Design the plate that carries a wire winder's mechanics; 6 kg at most, 50 a year. Datum: its middle, top face; x points to the pay-off.

- Posts below, tapped M8: (±200, ±125).
- Spindle housing: 74.98 mm spigot at (-164, -50), flange on top, four M5 on 87 mm, from 0°. Four M5 gearbox posts hang round it on a 70 mm square.
- Four 28 mm ball bushings: x 84 and 184, y -90 and -10; M4 screws on 31 x 22 mm, the rear pair turned 90°. They must stand parallel to the spindle.
- M5 actuator posts below: x 95 and 173, y -62 and -38.
- Moving through: cylinder guard, 44 x 70 mm about (124, 23); lug, x 110 to 138, forward to y -42; 12 mm screw at (134, -50).
- 8 mm stop rod at (78, -50); its 14 mm buffer stops 9 mm below the top. A sensor with 15 mm nuts reaches 5 mm into the underside, x 40 to 70. Its bracket takes M4 at (45.5, -35) and (45.5, -65).
- Also M4 from below: earth screw at (-60, -50), cable tie saddle at (40, 130). An accessory sensor takes two M3 at (-170.25, 146.5) and (-157.75, 146.5).

The wire pulls 200 N, 98 mm up.

One plate must hold spindle and guides parallel and weigh no more than 6 kg. At 450 x 300 x 15 mm, aluminium comes to 5 kg; steel would be 14 kg.

- **Making.** Precision plate is routed to shape. The 75 mm housing seat and the four 28 mm bushing seats are then bored in one set-up, which makes their axes parallel. Anodising follows, with these seats and the earth screw's thread and face masked: the layer would narrow the seats, and it insulates.
- **Window.** One opening of 47 x 119 mm passes guard, lug and traverse screw. It leaves 1.5 mm on each side of the guard, too little for a finger. In front of the guard it stays open, and the lug comes down through it with 9.5 mm free on each side: a finger can be caught there, and only the fence round the winding line keeps hands away. The nearest bushing seat is 2.5 mm away, which is why the rear bushings' screws are turned clear of it.
- **Thickness.** The hanging posts take blind M5 threads 9.5 mm deep. Their core holes still leave 3 mm of metal under the housing's flange.
- **Pocket.** A slot of 52 x 18 mm, 6 mm deep, in the underside gives the buffer its stop face 9 mm below the top and makes room for the upper sensor's nuts.
- **Posts.** The M8 heads are sunk 8.4 mm and clamp 6.6 mm of plate.

The part in build123d (millimetres):

```python
"""Deck."""

from math import cos, radians, sin
from build123d import *

G_EIGHTH, G_QUARTER = 9.73, 13.16
PITCH = {2: 0.4, 3: 0.5, 4: 0.7, 5: 0.8, 6: 1, 8: 1.25, 10: 1.5, 20: 1.5, G_EIGHTH: 0.907, G_QUARTER: 1.337}  # M20: gland thread, EN 60423
CLEARANCE = {3: 3.4, 4: 4.5, 5: 5.5, 6: 6.6, 8: 9}
COUNTERBORE = {4: 8, 5: 9.5, 8: 14}
deck_l, deck_w, deck_t = 450, 300, 15
post_grid = (400, 250)
deck_thread = 9.5
line_y = -50  # the wire, the spool and the traverse share this plane
spool_x, lift_x = -164, 134
window_r = 4
deck_window, deck_window_y = (47, 119), 0.5  # room for the cylinder in its guard
spare_pitch, spare_y = 12.5, 146.5
deck_tie_at = (40, 130)
deck_earth_at = (-60, line_y)
housing_d, housing_circle = 75, 87
gear_post_grid = 70
shaft_grid = (100, 80)
bush_d = 28
bush_grid = (31, 22)
long_guide_at = (-shaft_grid[0] / 2, shaft_grid[1] / 2)  # the guide behind the head is twice as long: its two rows of balls take the wire's tipping moment as a couple
actuator_post_grid = (78, 24)
stop_rod_x = -56
stop_rod_d = 8
stop_pocket, stop_pocket_depth = (52, 18), 6  # in the deck's underside, for the lower buffer and the upper sensor
sensor_x = 59.5
bracket_w = 40
ear_w = 10
bracket_screw = 14
bracket_pitch = bracket_w - ear_w
cylinder_x = -10
UNDER = (Align.CENTER, Align.CENTER, Align.MAX)
DOWN = Rot(180, 0, 0)


def grid(dx, dy, at=(0, 0)):
    """The corners of a rectangle; a pair if one side is 0."""
    return [(at[0] + x, at[1] + y) for x in sorted({-dx / 2, dx / 2}) for y in sorted({-dy / 2, dy / 2})]


def circle(d, start=45, at=(0, 0)):
    """Four places on a bolt circle."""
    return [(at[0] + d / 2 * cos(radians(a)), at[1] + d / 2 * sin(radians(a))) for a in range(start, start + 360, 90)]


def places(points, z=0, facing=Rot(0, 0, 0)):
    return [Pos(x, y, z) * facing for x, y in points]


def tapped(d, depth):
    """A blind thread, with its core hole three pitches deeper."""
    Cylinder(d / 2, depth, align=UNDER, mode=Mode.SUBTRACT)
    Cylinder(round(d - PITCH[d], 1) / 2, depth + 3 * PITCH[d], align=UNDER, mode=Mode.SUBTRACT)


def sunk(d):
    """Depth of the counterbore for a cap screw."""
    return d + 0.4


def counterbored(d, depth):
    CounterBoreHole(CLEARANCE[d] / 2, COUNTERBORE[d] / 2, sunk(d), depth)


post_at = grid(*post_grid)
gear_post_at = grid(gear_post_grid, gear_post_grid, (spool_x, line_y))
actuator_post_at = grid(*actuator_post_grid, (lift_x, line_y))
short_guide_at = [at for at in grid(*shaft_grid) if at != long_guide_at]
bush_places = [Pos(lift_x + x, line_y + y) * Rot(0, 0, 90 if y > 0 else 0) for x, y in [*short_guide_at, long_guide_at]]  # the rear pair is turned to clear the cylinder
stop_pocket_at = (lift_x + stop_rod_x - (stop_pocket[0] - stop_pocket[1]) / 2, line_y)
bush_screw_places = [bush * at for bush in bush_places for at in places(grid(*bush_grid))]
bracket_screw_at = grid(0, bracket_pitch, (sensor_x - bracket_screw, line_y))

with BuildPart() as p:
    with BuildSketch():
        Rectangle(deck_l, deck_w)
        with Locations((lift_x + cylinder_x, deck_window_y)):
            RectangleRounded(*deck_window, window_r, mode=Mode.SUBTRACT)
    extrude(amount=-deck_t)
    with BuildSketch(Plane.XY.offset(-deck_t)):
        with Locations(stop_pocket_at):
            SlotOverall(*stop_pocket)
    extrude(amount=stop_pocket_depth, mode=Mode.SUBTRACT)
    with Locations(post_at):
        counterbored(8, deck_t)
    with Locations((spool_x, line_y)):
        Hole(housing_d / 2)
        with Locations(circle(housing_circle, 0)):
            Hole(5 / 2)  # M5
    with Locations(bush_places):
        Hole(bush_d / 2)  # bush seat LM16
    with Locations(bush_screw_places):
        Hole(4 / 2)  # M4
    with Locations((lift_x + stop_rod_x, line_y)):
        Hole(CLEARANCE[stop_rod_d] / 2)
    with Locations(grid(spare_pitch, 0, (spool_x, spare_y))):
        Hole(3 / 2)  # M3, for an accessory sensor
    with Locations(places(gear_post_at + actuator_post_at, -deck_t, DOWN)):
        tapped(5, deck_thread)
    with Locations(places([*bracket_screw_at, deck_earth_at, deck_tie_at], -deck_t, DOWN)):
        tapped(4, deck_thread)

result = p.part
```
